The top and front of a rack case, slid on from ahead over sockets already in place; 3,000 a year. From the front bottom centre (x right, y back, z up, mm), the case's sides lie at x ±220. The floor's top is at z 1.2, flat within x ±217, with M3 screws rising at x ±50, ±150, y 8. The top rests at z 42.4 on side flanges, threaded M3 at (±212,47), (±212,128), and on rear ledges, threaded at x 0, ±165, y 158.5. Behind them a fixed lip begins at y 165, its underside at z 42.4; it must hold the cover's rear edge down where no ledge lies, at x ±31 to ±105. Through the front pass sockets of 14.8 x 16 centred at (x,z) (6,17.6) and 16.2 x 16.6 at (26.2,17.9), their spring fingers bridging 0.5; four 3 mm lamps from x -76 at 8.7 pitch, z 14.7; and a reset pin at (39.6,13.8). A hand may press 100 N on top.

The cover has to go on in one straight push and then screw down tight. One 1.2 mm galvanised sheet, punched and brake-bent, forms the top, the front and a 13 mm lip that lies on the floor. The lip holds four M3 nuts for the screws from below, and stops 4 mm short of the case's sides to clear the floor's bends.

At the rear, two 72 mm tabs step down one thickness and reach 3.5 mm under the fixed lip, so that edge needs no screws there. They slope down 6 degrees, which leaves about 0.44 mm at their tips to find the gap. Slits beside each tab let it be pressed without pulling the sheet around it.

Seven countersunk holes take the screws from above. The socket windows leave 0.5 mm all round, which the spring fingers bridge. Lamp holes are 4 mm, and the reset hole is 1.5 mm, so only a pin gets in. The top is 439 mm wide, 0.5 mm inside each side.

The model, in FreeCAD:

```python
"""Cover."""

import FreeCAD as App
import Part
from FreeCAD import Vector
from math import cos, radians, sin, tan

W, D, H = 440, 175, 43.6
T, R = 1.2, 1                               # sheet and inside bend radius
BEND = R + T
RELIEF, SEAM = 1.3, 0.2                     # the width of the slits beside the tabs, and the gap beside bends
PLAY = 0.5                                  # round sockets, and at the cover's sides and rear edge
FOOT_LIP, LIP_STEP = 13, 4                  # the lip on the floor, and its step in from the case's sides
TOP_W, TOP_LIP = W - 2 * PLAY, 10
TAB_X, TAB_W, TAB_LAP = 68, 72, 4           # the cover's tabs under the rear lip
TAB_SLOPE = 6                               # the tabs slope down, and so lead in under the lip
TABS = [(s * TAB_X - TAB_W / 2, s * TAB_X + TAB_W / 2) for s in (-1, 1)]
JOGGLE, SLIT = 13, 6.2                      # the tabs step down one thickness by a long ramp between relief slits
JOGGLE_FLAT = (T - (2 * R + T) * (1 - cos(radians(JOGGLE)))) / sin(radians(JOGGLE))
JOGGLE_RUN = (2 * R + T) * sin(radians(JOGGLE)) + JOGGLE_FLAT * cos(radians(JOGGLE))
LIP_END = D - TOP_LIP
COVER_END = LIP_END - PLAY
SINK_M3 = (5.5, 4.1)
CLINCH_M3 = 4.2
STANDOFF = 8
FLOOR_SCREW_XS, FLOOR_SCREW_YS = (-150, -50, 50, 150), (8, D - 8)
FLANGE_SCREWS = [(s * (W / 2 - 8), y) for s in (-1, 1) for y in (47, D - 47)]
LEDGE_SCREWS = [(x, COVER_END - 6) for x in (-165, 0, 165)]
LID_SCREWS = FLANGE_SCREWS + LEDGE_SCREWS
BOARD_T = 1.6
DECK = STANDOFF + BOARD_T
LED_XS = [-76 + 8.7 * k for k in range(4)]
LED_Z = DECK + 5.1
LED_CLEAR = 4                               # the lamp holes' diameter
ERASE_X = 39.6
ERASE_Z = DECK + 4.2
ERASE_HOLE = 1.5
CONSOLE = (26.2, 16.2, 16.6)                # x, width, height
USB = (6, 14.8, 16)
FRONT_WINDOWS = [(x, DECK + h / 2, w + 2 * PLAY, h + 2 * PLAY) for x, w, h in (USB, CONSOLE)]


def bent(*corners, t=T):
    """The section of a bent sheet, from the corners of its middle line."""
    def left(way):
        return Vector(0, -way.z, way.y) * (t / 2)

    points = [Vector(0, y, z) for y, z in corners]
    here = points[0] + left((points[1] - points[0]).normalize())
    edges = []
    for path in (points, points[::-1]):
        ways = [(b - a).normalize() for a, b in zip(path, path[1:])]
        for corner, u, v in zip(path[1:-1], ways, ways[1:]):
            half = u.getAngle(v) / 2
            setback = (R + t / 2) * tan(half)
            inset = (R + t / 2) * (1 / cos(half) - 1)
            p = corner - u * setback + left(u)
            middle = corner + (v - u).normalize() * inset + left((u + v).normalize())
            q = corner + v * setback + left(v)
            edges += [Part.LineSegment(here, p).toShape(), Part.Arc(p, middle, q).toShape()]
            here = q
        for p in (path[-1] + left(ways[-1]), path[-1] - left(ways[-1])):
            edges.append(Part.LineSegment(here, p).toShape())
            here = p
    return Part.Face(Part.Wire(edges))


def joggles(body, spans, edge, way, lap, slope=0):
    """Tongues that step down behind an edge of the top, and run on past it along y."""
    knee = (R + T / 2) * tan(radians(JOGGLE / 2))
    tip = T + (knee + lap) * tan(radians(slope))
    corners = [(edge + way * y, H - T / 2 - drop) for y, drop in ((-SLIT, 0), (knee - JOGGLE_RUN, 0), (-knee, T), (lap, tip))]
    for start, end in spans:
        corner = Vector(start - RELIEF, edge - way * SLIT / 2 - SLIT / 2, H - T)
        body = body.cut(Part.makeBox(end - start + 2 * RELIEF, SLIT, T, corner))
        body = body.fuse(bent(*corners).extrude(Vector(end - start, 0, 0)).translated(Vector(start, 0, 0)))
    return body


top = H - T / 2
section = bent((FOOT_LIP, 1.5 * T), (T / 2, 1.5 * T), (T / 2, top), (COVER_END, top))
cover = section.translated(Vector(-TOP_W / 2, 0, 0)).extrude(Vector(TOP_W, 0, 0))
for s in (-1, 1):
    corner = Vector(s * W / 2 - LIP_STEP, BEND + SEAM, 0)
    cover = cover.cut(Part.makeBox(2 * LIP_STEP, FOOT_LIP, 2 * T, corner))
cover = joggles(cover, TABS, COVER_END, 1, TAB_LAP, TAB_SLOPE)
for x, z, w, h in FRONT_WINDOWS:
    window = Part.makeBox(w, T, h, Vector(x - w / 2, 0, z - h / 2))
    cover = cover.cut(window.makeFillet(PLAY, [e for e in window.Edges if e.BoundBox.YLength > T / 2]))
for x in LED_XS:
    cover = cover.cut(Part.makeCylinder(LED_CLEAR / 2, T, Vector(x, 0, LED_Z), Vector(0, 1, 0)))
cover = cover.cut(Part.makeCylinder(ERASE_HOLE / 2, T, Vector(ERASE_X, 0, ERASE_Z), Vector(0, 1, 0)))
for x in FLOOR_SCREW_XS:
    cover = cover.cut(Part.makeCylinder(CLINCH_M3 / 2, T, Vector(x, FLOOR_SCREW_YS[0], T)))
for x, y in LID_SCREWS:
    sink = SINK_M3[0] / 2
    cover = cover.cut(Part.makeCone(sink, 0, sink, Vector(x, y, H), Vector(0, 0, -1)))
    cover = cover.cut(Part.makeCylinder(SINK_M3[1] / 2, T, Vector(x, y, H), Vector(0, 0, -1)))

result = cover.removeSplitter()
Part.show(result)
```
